As a circuit breaker's truck is racked the last few centimetres into its service position, a pin on its back has to find a socket for an 18 mm pin in the cubicle and centre the truck there, even if the truck arrives 5 mm off line. The pin stands on the outer face of the truck's 4 mm steel back wall, on the truck's centre line and 23 mm above the rails. It works indoors in dust and occasional condensation, and 1,200 are needed a year.

The pin has to steer first and locate afterwards, so it is a cone followed by a cylinder. The cone grows from 4 to 18 mm over 18 mm of length. Its tip therefore still enters the socket when it is (18 − 4) / 2 = 7 mm off centre, which covers the 5 mm asked for. Behind it, 26 mm of plain 18 mm diameter keeps the truck central.

An M10 thread, 15 mm long, goes through the 4 mm wall and leaves 11 mm for a nut. The body's step from 18 to 10 mm is the shoulder that the nut pulls against the wall, so a sideways push is carried by that broad ring and not by the thread alone.

All of it is round about one axis, so it is turned from C45 bar. Zinc plating protects it from condensation.

CAD program (CadQuery, mm):

```python
"""Guide pin, drawn upright: z = 0 is the back wall's outer face, and +z points to the truck's rear. The M10 thread lies below z = 0."""

import cadquery as cq

# M10
result = (
    cq.Workplane("XZ")
    .polyline([(0, -15), (5, -15), (5, 0), (9, 0), (9, 26), (2, 44), (0, 44)])
    .close()
    .revolve(360, (0, 0, 0), (0, 1, 0))
)
```
